A plug-in power supply is drawn from its bay by a grip in front of its fan. Millimetres from the case's front left lower corner: x right, z up, "out" toward the user.

- Pull: 150 N straight out, at the middle.
- Left fixing: an upright steel tab, right face at x 2, with a 3.1 hole 6 out at z 23.2.
- Right fixing: an M3 thread in a flat strip, x 45.4 to 53.3, level with the case's front, at x 49.35, z 11.6. A lamp of 7.6 diameter sits above it at z 30.
- Fan: axis x 25, z 20; air leaves between diameters 21 and 38. Guard and screws stand up to 4.4 out.
- A mains connector begins at x 56.
- Reach: at most 35 out. Room for two fingers.
- Electrically insulating, flame rating V0, 500,000 a year.

Glass-filled PA6 (GF30, V0) insulates and moulds in one shot, with the loop's outer corners rounded to 14.

- The loop runs from x 2 to 53.3 and 30.5 out, which leaves 37.7 x 19 for two fingers. It is only 5.2 high and crosses the fan's hub, where no air leaves.
- The bar is 6.8 deep. Pockets from above and below leave walls and a web of 1.8, with ribs of 1.2, so it cools evenly. As a plain beam it sees 150 x 44.5 / 4 = 1,670 N mm, about 46 MPa.
- On the left, a lug rises to the tab's hole. A thread-forming screw bites 7 mm into it and is loaded across its axis.
- On the right, a foot 3.4 thick reaches down to the M3 thread. The pull acts 6.1 above that screw: 75 x 6.1 / 8.2 = 56 MPa at the hole, the highest stress in the part.

The model, in FreeCAD:

```python
"""Handle. z = 0 is the middle of the loop."""

import math

import FreeCAD as App
import Part
from FreeCAD import Vector

T = 1  # sheet
K = 2 * T  # right face of the steel tab, where the handle begins
STRIP_RIGHT = 53.3  # right edge of the lamp strip
FAN = 40
FAN_X = 25
NOTCH_RIGHT = FAN_X + FAN / 2 + 0.4
LAMP_X = (NOTCH_RIGHT + STRIP_RIGHT) / 2
HANDLE_Z, HANDLE_T, HANDLE_OUT, HANDLE_BAR, HANDLE_R = 17.7, 5.2, 30.5, 6.8, 14
HANDLE_WALL, HANDLE_RIB = 1.8, 1.2
LUG_Y = -6
LUG_Z = 23.2
LUG_L = 7.2
TAB_H = 6.2
FOOT_Z, FOOT_T = 11.6, 3.4  # right fixing
LUG_PILOT, FOOT_HOLE = 2.4, 3.2


def outline(*corners):
    """A wire from its corners; a third number rounds that corner."""
    points = [Vector(c[0], c[1], 0) for c in corners]
    turns = []
    for i, c in enumerate(corners):
        p = points[i]
        if len(c) == 3:
            r = c[2]
            u = (points[i - 1] - p).normalize()
            v = (points[(i + 1) % len(points)] - p).normalize()
            angle = u.getAngle(v) / 2
            reach = r / math.tan(angle)
            middle = p + (u + v).normalize() * (r / math.sin(angle) - r)
            turns.append((p + u * reach, middle, p + v * reach))
        else:
            turns.append((p,))
    edges = []
    for i, turn in enumerate(turns):
        edges.append(Part.LineSegment(turns[i - 1][-1], turn[0]).toShape())
        if len(turn) == 3:
            edges.append(Part.Arc(*turn).toShape())
    return Part.Wire(edges)


def loop(inset, end):
    a, b, r = inset, HANDLE_BAR - inset, HANDLE_R
    return outline((K + a, end), (K + a, a - HANDLE_OUT, r - a), (STRIP_RIGHT - a, a - HANDLE_OUT, r - a), (STRIP_RIGHT - a, end),
                   (STRIP_RIGHT - b, end), (STRIP_RIGHT - b, b - HANDLE_OUT, r - b), (K + b, b - HANDLE_OUT, r - b), (K + b, end))


draft = HANDLE_T / 2 * math.tan(math.radians(1.5))
handle = Part.makeLoft(
    [
        loop(draft, -draft).translated(Vector(0, 0, -HANDLE_T / 2)),
        loop(0, 0),
        loop(draft, -draft).translated(Vector(0, 0, HANDLE_T / 2)),
    ],
    True,
    True,
)

depth = (HANDLE_T - HANDLE_WALL) / 2
pockets = Part.Face(loop(HANDLE_WALL, -FOOT_T - 0.2)).extrude(Vector(0, 0, depth))
ribs = []
for x, start in ((K + HANDLE_R, 180), (STRIP_RIGHT - HANDLE_R, 270)):
    for turn in (0, 45, 90):
        rib = Part.makeBox(HANDLE_BAR, HANDLE_RIB, depth, Vector(HANDLE_R - HANDLE_BAR, -HANDLE_RIB / 2, 0))
        rib = rib.rotated(Vector(0, 0, 0), Vector(0, 0, 1), start + turn)
        ribs.append(rib.translated(Vector(x, HANDLE_R - HANDLE_OUT, 0)))
middle, pitch = (K + STRIP_RIGHT) / 2, (STRIP_RIGHT - K - 2 * HANDLE_R) / 3
for s in (-1, 1):
    ribs.append(Part.makeBox(HANDLE_RIB, HANDLE_BAR, depth, Vector(middle + s * pitch / 2 - HANDLE_RIB / 2, -HANDLE_OUT, 0)))
ribs.append(Part.makeBox(STRIP_RIGHT, HANDLE_RIB, depth, Vector(0, LUG_Y - TAB_H / 2 - HANDLE_RIB / 2, 0)))
for rib in ribs:
    pockets = pockets.cut(rib)
pockets = Part.makeCompound(
    [p.makeFillet(0.5, [e for e in p.Edges if e.BoundBox.ZLength > depth / 2]) for p in pockets.Solids]
)
for z in (-HANDLE_T / 2, HANDLE_T / 2 - depth):
    handle = handle.cut(pockets.translated(Vector(0, 0, z)))

# lug for the left screw
half, top = TAB_H / 2, LUG_Z + TAB_H / 2 - HANDLE_Z
lug = Part.Face(
    outline((LUG_Y - half - 0.2, 0), (LUG_Y + half + 0.2, 0), (LUG_Y + half, top, 2), (LUG_Y - half, top, 2))
).extrude(Vector(0, 0, LUG_L))
lug.Placement = App.Placement(Vector(K, 0, 0), App.Rotation(Vector(1, 1, 1), 120))
handle = handle.fuse(lug)
handle = handle.cut(
    Part.makeCylinder(LUG_PILOT / 2, LUG_L, Vector(K, LUG_Y, LUG_Z - HANDLE_Z), Vector(1, 0, 0))
)
core_x, core_y = HANDLE_BAR - 2 * HANDLE_WALL - 0.4, TAB_H - 2 * HANDLE_RIB
handle = handle.cut(  # cored from below
    Part.makeBox(core_x, core_y, 3, Vector(K + HANDLE_BAR / 2 - core_x / 2, LUG_Y - core_y / 2, -HANDLE_WALL / 2))
)

# foot for the right screw
low, half = FOOT_Z - HANDLE_Z - 3.4, (STRIP_RIGHT - NOTCH_RIGHT) / 2 - 0.1
foot = Part.Face(
    outline((LAMP_X - half, 0), (LAMP_X - half + 0.2, low, 1), (LAMP_X + half - 0.2, low, 1), (LAMP_X + half, 0))
).extrude(Vector(0, 0, FOOT_T))
foot = foot.cut(Part.makeCylinder(FOOT_HOLE / 2, FOOT_T, Vector(LAMP_X, FOOT_Z - HANDLE_Z, 0)))
handle = handle.fuse(foot.rotated(Vector(0, 0, 0), Vector(1, 0, 0), 90))

result = handle.removeSplitter()
Part.show(result)
```
